Job: the first gear of a robot's turret drive, on a vertical servo motor with its shaft pointing down. All distances are downward from the motor's flange face.

- Shaft: 42 mm, ends at 79, with a 12 x 8 x 50 key and an M12 thread in its end.
- Mating idler: module 3, 20 degrees, 45 teeth, 93 mm away, face from 217 to 249.
- Support bearing: 60 x 78 x 10, from 182 to 192, pressed onto the gear. Its housing is part of the motor's pedestal.
- Room: 82 mm across above the bearing, 66 mm at the teeth. Motor, gear and bearing go in from above as one unit.

The motor peaks at 72 N m in both directions and runs at up to 3,000 rpm. The teeth run in grease. We make 60 robots a year, each with one.

The distance of 93 mm leaves 2 x 93 / 3 - 45 = 17 teeth, just about free of undercut. The peak tooth force is 72 / 0.0255 = 2.8 kN, or roughly 100 MPa of bending over the 32 mm face. The flanks need hardness more than the roots need strength, so I take 16MnCr5, turned, hobbed and case-hardened, with the journal and the socket ground afterwards.

The middle of the teeth sits 154 mm beyond the shaft's end. The gear is therefore one long sleeve, with a 60 mm journal for the support bearing 46 mm above the middle of the teeth. That keeps most of the tooth force's bending off the motor's shaft.

The upper end is a 42 mm socket with a keyway, 64 mm across outside. Below it an 18 mm web takes the M12 end screw, which is reached through a 20 mm bore up the middle of the teeth. Under the roots, nearly 12 mm of wall remains.

The keyway is slotted from above. If it stopped in solid metal, 14 mm above the socket's floor, the tool would have nowhere to run out. It therefore ends in a groove 52 mm across and 8 mm wide, from 65 to 73 mm below the flange face. The groove clears the keyway's corners, which are 50.6 mm across, and leaves 6 mm of wall.

A 41 mm neck between teeth and journal gives the hob room to run out.

CAD program (FreeCAD, mm):

```python
"""Turret pinion. Here z points up and the motor's flange face lies at z = 550, so what is d below that face stands at 550 - d."""

import math
import FreeCAD as App
import Part
from FreeCAD import Vector

MODULE1, TEETH1, GEAR1_Z, JOURNAL1_Z = 3, (17, 45, 93), (301, 333), (358, 368)  # pinion, idler, centre gear
MOTOR1_Z = 550
SCREW, SHAFT, SHAFT_L, KEY = 12, 42, 79, (12, 8, 50)  # Turret motor
CLEAR = {3: 3.4, 4: 4.5, 6: 6.6, 8: 9, 10: 11, 12: 13.5, 16: 17.5, 20: 22, 24: 26}
SINK = {6: 11, 8: 15, 10: 18, 12: 20, 16: 26, 20: 33, 24: 46}


def polar(r, angle):
    return Vector(r * math.cos(math.radians(angle)), r * math.sin(math.radians(angle)), 0)


def span(ys):
    return ys[1] - ys[0]


def lathed(*points):
    """A round piece from half its cut, corners (r, z), revolved about z."""
    corners = [Vector(r, 0, z) for r, z in points]
    face = Part.Face(Part.makePolygon(corners + corners[:1]))
    return face.revolve(Vector(0, 0, 0), Vector(0, 0, 1), 360)


def gear_outline(module, teeth):
    """Involute teeth of 20 degrees, each thinned by 0.06 modules for backlash; one tooth points along +x."""
    pitch, alpha = module * teeth / 2, math.radians(20)
    base, tip, root = pitch * math.cos(alpha), pitch + module, pitch - 1.25 * module

    def half(r):
        a = math.acos(min(base / r, 1))
        return math.degrees((math.pi / 2 - 0.06) / teeth + math.tan(alpha) - alpha - math.tan(a) + a)

    low, edges = max(base, root), []
    for k in range(teeth):
        at = 360 * k / teeth
        rising = [polar(r, at - half(r)) for r in (low, (low + tip) / 2, tip)]
        falling = [polar(r, at + half(r)) for r in (tip, (low + tip) / 2, low)]
        if low > root:
            edges.append(Part.LineSegment(polar(root, at - half(low)), rising[0]).toShape())
        edges.append(Part.Arc(*rising).toShape())
        edges.append(Part.Arc(rising[-1], polar(tip, at), falling[0]).toShape())
        edges.append(Part.Arc(*falling).toShape())
        if low > root:
            edges.append(Part.LineSegment(falling[-1], polar(root, at + half(low))).toShape())
        edges.append(Part.Arc(polar(root, at + half(low)), polar(root, at + 180 / teeth), polar(root, at + 360 / teeth - half(low))).toShape())
    return Part.Face(Part.Wire(edges))


PINION1_SEAT = MOTOR1_Z - SHAFT_L
PINION_WEB = 18
RUNOUT_D, RUNOUT = 52, (6, 14)  # the groove in which the keyway's slotting tool runs out, and its heights above the socket's floor
SMALL_HUB = 60.025
PINION1_KEYWAY = (KEY[0], SHAFT / 2 + KEY[1] * 0.45, PINION1_SEAT + 10, MOTOR1_Z - 7)  # its lower end lies within the groove


def socket_outline(seat_z, top, foot):
    """The inside of a pinion: the motor shaft's socket with its run-out groove, and a counterbore from the other end for the screw that holds it."""
    r, m = SHAFT / 2, SCREW
    low, high = seat_z + RUNOUT[0], seat_z + RUNOUT[1]
    return [(0, top), (r + 1, top), (r, top - 1), (r, high), (RUNOUT_D / 2, high), (RUNOUT_D / 2, low), (r, low), (r, seat_z),
            (CLEAR[m] / 2, seat_z), (CLEAR[m] / 2, seat_z - PINION_WEB), (SINK[m] / 2, seat_z - PINION_WEB), (SINK[m] / 2, foot), (0, foot)]


def pinion_outline(foot, neck, journal, top):
    """Above the teeth, a neck, and the journal of the bearing that takes their force off the motor's shaft."""
    hub = SMALL_HUB / 2
    return [(0, foot), (neck, foot), (neck, journal[0] - 2), (hub - 1, journal[0] - 2), (hub, journal[0] - 1), (hub, journal[1]),
            (32, journal[1]), (32, top - 1), (31, top), (0, top)]


width, reach, z0, z1 = PINION1_KEYWAY

gear = gear_outline(MODULE1, TEETH1[0]).extrude(Vector(0, 0, span(GEAR1_Z)))
gear.translate(Vector(0, 0, GEAR1_Z[0]))
gear = gear.fuse(lathed(*pinion_outline(GEAR1_Z[1], 20.5, JOURNAL1_Z, z1)))
gear = gear.cut(lathed(*socket_outline(PINION1_SEAT, z1, GEAR1_Z[0])))
gear = gear.cut(Part.makeBox(reach, width, z1 - z0, Vector(0, -width / 2, z0)))

result = gear.removeSplitter()
Part.show(result)
```
